Three fingers of a prosthetic hand have a middle joint of the same size. Each needs an elastic piece on its axis that joins tip to link and returns the tip when the cable slackens.

- Datum: the middle of the joint. The link's seat is 2.2 mm long and centred there.
- Round bores, 4.6 mm across, leave 5.8 mm free on each side of the seat. A flat way through them, at least as large as the windows, lets the piece slide in and turns it from the windows' angle to the seat's.
- Beyond them, windows in the tip's cheeks hold the ends. Seat and windows are 6.7 × 3.2 mm.
- The finger is at least 18 mm across at this point, and nothing may stick out.
- The seat stands 24° from the windows when open, and the joint closes by a further 80°.
- The tip weighs up to 12 g, about 30 mm from the axis, and must not sag.
- It is pushed in from one side, must not creep out, and is replaceable.
- 300 a year.

A flat bar cut by laser from 3 mm polyurethane rubber, 85 Shore A, does both jobs without a mould. At 17.6 mm long it stays inside the finger's sides and still leaves 1.9 mm in each window.

It is 6.5 mm wide at its keys and 3 mm in the two waists, which makes them square. A square section strains less than a wide one for the same twist: 0.675 × 3 × 1.82 / 5.8 = 64 % shear at the full 104°. With a shear modulus near 7 MPa, the preload, less up to 2° of play in the seat and as much in the windows, holds the tip open with about 10 N·mm. Its weight needs 12 g × 30 mm, or 3.5 N·mm.

One end key is 7.2 mm wide. It enters last and is squeezed by 0.5 mm in its window, so the bar slides freely until it is home.

The part in CadQuery (millimetres):

```python
"""Hinge bar."""

import cadquery as cq

BAR_W, BAR_H, KEY_L = 6.5, 3, 2.2
WAIST_R, KEY_R = 0.8, 0.25
BAR_PLAY, BAR_SQUEEZE = 0.2, 0.5  # only the last key is squeezed, once the bar is home
WINDOW = (BAR_W + BAR_PLAY, BAR_H + BAR_PLAY)  # the soaped bar slides through

HINGE_L = 17.6
twist = (5.8, 5.8)  # free lengths of the bar on the -y and +y side of the seat
waist = 3  # the bar's width along them


def hinge_bar(ends, seats):
    """A flat profile along y, nose first, with a waist on each side of each seat (its y, twist and waist)."""
    nose, tail = ends
    waists = [(y + side * (KEY_L + length) / 2, length, width) for y, twist, width in seats for side, length in zip((-1, 1), twist)]
    last = waists[-1][0] + waists[-1][1] / 2
    bar = (
        cq.Workplane("XY")
        .center(0, (nose + tail) / 2)
        .rect(BAR_W, tail - nose)
        .extrude(BAR_H / 2, both=True)
    )
    last_key = (
        cq.Workplane("XY")
        .center(0, (last + tail) / 2)
        .rect(WINDOW[0] + BAR_SQUEEZE, tail - last)
        .extrude(BAR_H / 2, both=True)
    )
    bar = bar.union(last_key)
    for y, length, width in waists:
        for side in (-1, 1):
            notch = (
                cq.Workplane("XY")
                .box(BAR_W, length, 2 * BAR_H)
                .edges("|Z")
                .fillet(min(WAIST_R, (BAR_W - width) / 4))
                .translate((side * (width + BAR_W) / 2, y, 0))
            )
            bar = bar.cut(notch)
    return (
        bar.edges("|Z")
        .filter(lambda corner: abs(corner.Center().x) > BAR_W / 2 - 0.01)
        .fillet(KEY_R)
    )


length = HINGE_L

result = hinge_bar((-length / 2, length / 2), [(0, twist, waist)])
```
